Each battery cage on our drone holds two upright packs of 9 kg. Its two side walls are your part; with two cages per aircraft that makes 160 a year.

Datum: the middle of the wall's lower edge. The wall stands on the cage floor and carries a heavy rim at 283.5 above it. End walls meet it at 138 to either side. A divider, 3 thick and 24 high, meets it in the middle at the bottom. All these joints are welded.

Outside, on the centreline, some walls carry a satellite receiver with M3 screws at heights 145 and 235, and one wall a key switch with M3 screws at 38 and 102. We want one wall for all places.

The packs rest on the floor. With 2.5 g sideways, about 140 N reaches the top edge of each wall, along the wall. Weight matters, and it hangs in rain and rotor wash.

A flat wall with windows is laser work: 276 × 283.5 in 3 mm 6061-T6.

Two windows of 98 × 235.5 take out most of the weight. Strips of 24 remain along the top and bottom for the welds, and the lower one is as high as the divider. The outer posts are 21 wide. The middle post is 38, because it backs the receiver and the switch and meets the divider.

Being the widest, the middle post takes about three quarters of the side load: 105 N × 118 mm = 12.4 N·m, over 722 mm³, or 17 MPa. So the wall needs no diagonal.

Four M3 threads sit on the centreline, two for each unit. In 3 mm of plate each has six turns, enough for light boxes. Walls without units keep the holes, so there is one part. Window corners have a radius of 5. Powder coating follows after welding.

The model, in CadQuery:

```python
"""Cage side, lying flat with y up. The origin is the middle of the wall, 141.75 above its lower edge."""

import cadquery as cq

PACK_Y = 79
PACK_W = 114
PACK_ROOM = 2
PLATE_T = 3
CAGE_H = 283.5
CAGE_POST = 24
RECEIVER_Z = 190
RECEIVER_SCREWS = 90
SWITCH_Z = 70
SWITCH_SCREWS = 64
CAGE_W = 2 * (PACK_Y + PACK_ROOM) + PACK_W


def cage_side_screws():
    return [(0, z - CAGE_H / 2 + end * pitch / 2) for z, pitch in ((RECEIVER_Z, RECEIVER_SCREWS), (SWITCH_Z, SWITCH_SCREWS)) for end in (1, -1)]


window = CAGE_W / 2 - CAGE_POST - 16
windows = (
    cq.Workplane("XY")
    .rarray(window + 38, 1, 2, 1)
    .rect(window, CAGE_H - 2 * CAGE_POST)
    .extrude(PLATE_T)
    .edges("|Z")
    .fillet(5)
)

result = (
    cq.Workplane("XY")
    .box(CAGE_W, CAGE_H, PLATE_T, centered=(True, True, False))
    .cut(windows)
    .faces(">Z")
    .workplane(origin=(0, 0, 0))
    .pushPoints(cage_side_screws())
    .hole(2 * 1.5)
)
```
